The lower end of a micro servo needs a closure that protects the circuit board, takes the case screws and holds the lead's grommet. We need 5,000 a year, in black. Datum: centre of the servo's base, x towards the lead, z up (mm).

- Section above: 23 x 12, R1, joint at z 8. From x 3 to the lead end, its lip (21.36 x 10.36, R3.58) reaches down 0.8, with a gap 7.8 wide for the grommet.
- Motor: Ø12 at x -5.05, down to z 3.4, as wide as the case.
- Board: 20.6 x 9.6, R3.2, underside z 2.6; parts hang 1.3 below it.
- Screws: four M1.2 from above at 21 x 10, tips at z 6.2. They must not shake loose.
- Grommet in the end wall, centred on z 6.8: neck 5 wide and 2.7 high, to be squeezed by 0.3; inner flange 6 wide, z 5 to 8.
- Nothing below z -2.

The board's parts end at z 1.3, so a 0.8 floor starting at z 0 leaves 0.5 under them. The cup is milled from 6061-T6 and anodised black; it needs no die, and the metal takes the screws directly.

The cavity is 21.4 x 10.4, 0.4 clear of the board all round, and the upper section's lip locates in it. From z 3.2 up (`WINDOW_Z`), a 12.04 bore takes the motor. That bore is wider than the cup, so a 3 mm window in each long wall removes the sliver. The motor ends at z 3.4. If bore and windows started at the board's underside, z 2.6, each window would leave a slot 3 wide and 0.8 high under the motor, open to the board's edge. From z 3.2 the slot is only 0.2 high: enough for the cup to close on its joint and not on the motor. It keeps coarser grit off the board, but not fine dust.

The screws form their own threads in Ø1.1 pilots. They bite 1.8 deep, and the formed thread resists vibration. The pilots run to 3 deep, so the tips never bottom.

The lead's notch is 5 wide and 2.4 high, which gives the grommet its 0.3 squeeze. Behind it, the cavity's round corners would foul the flange, so a pocket with a 6 mm flat is cut down to z 5.

CAD program (CadQuery, mm):

```python
"""Bottom cup."""

import cadquery as cq

CASE_L = 23
CASE_W = 12
CORNER_R = 1
SEAM_Z = 8
EDGE_BREAK = 0.2
WINDOW_W, WINDOW_Z = 3, 3.2  # just under the motor, which ends at z 3.4
SCREW_PITCH_X, SCREW_PITCH_Y = CASE_L - 2 * CORNER_R, CASE_W - 2 * CORNER_R
PILOT_D = 1.1
PILOT_DEPTH = 3
MODULE = 0.3
MOTOR_PINION, WHEEL_1 = 7, 23  # the gears serve here only to place the motor, by their numbers of teeth
PINION_3, OUTPUT_WHEEL = 9, 33


def centres(pinion, wheel):
    return MODULE * (pinion + wheel) / 2


OUTPUT_X = 5.75
MIDDLE_X = OUTPUT_X - centres(PINION_3, OUTPUT_WHEEL)
MOTOR_X = MIDDLE_X - centres(MOTOR_PINION, WHEEL_1)
MOTOR_D = 12
FIT = 0.04
ROOM_R = 3.6
BOARD_ROOM_L, BOARD_ROOM_W, FLOOR_T = 21.4, 10.4, 0.8
MOTOR_BORE_D = MOTOR_D + FIT
LEAD_Z = 6.8
NOTCH_W, NOTCH_H = 5, 2 * (SEAM_Z - LEAD_Z)
FLANGE_H = 3.6
GROMMET_SEAT_W, GROMMET_SEAT_L, GROMMET_SEAT_R = 7.6, 3, 0.8  # flat for the inner flange


def level(z, x=0):
    return cq.Workplane("XY", origin=(x, 0, z))


UP = (True, True, False)

room = level(FLOOR_T).box(BOARD_ROOM_L, BOARD_ROOM_W, SEAM_Z - FLOOR_T, centered=UP).edges("|Z").fillet(ROOM_R)
motor_bore = level(WINDOW_Z, MOTOR_X).circle(MOTOR_BORE_D / 2).extrude(SEAM_Z - WINDOW_Z)
window = level(WINDOW_Z, MOTOR_X).box(WINDOW_W, CASE_W, SEAM_Z - WINDOW_Z, centered=UP)

# Notch and flat seat for the grommet
notch = level(SEAM_Z, CASE_L / 2).rect(2 * GROMMET_SEAT_L, NOTCH_W).extrude(-NOTCH_H)
seat = (
    level(SEAM_Z, (BOARD_ROOM_L - GROMMET_SEAT_L) / 2)
    .rect(GROMMET_SEAT_L, GROMMET_SEAT_W)
    .extrude(-(NOTCH_H + FLANGE_H) / 2)
    .edges("|Z")
    .fillet(GROMMET_SEAT_R)
)

pilots = level(SEAM_Z).rarray(SCREW_PITCH_X, SCREW_PITCH_Y, 2, 2).circle(PILOT_D / 2).extrude(-PILOT_DEPTH)

result = (
    cq.Workplane("XY")
    .box(CASE_L, CASE_W, SEAM_Z, centered=UP)
    .edges("|Z")
    .fillet(CORNER_R)
    .faces("<Z")
    .chamfer(EDGE_BREAK)
    .cut(room)
    .cut(motor_bore)
    .cut(window)
    .cut(notch)
    .cut(seat)
    .cut(pilots)
)
```
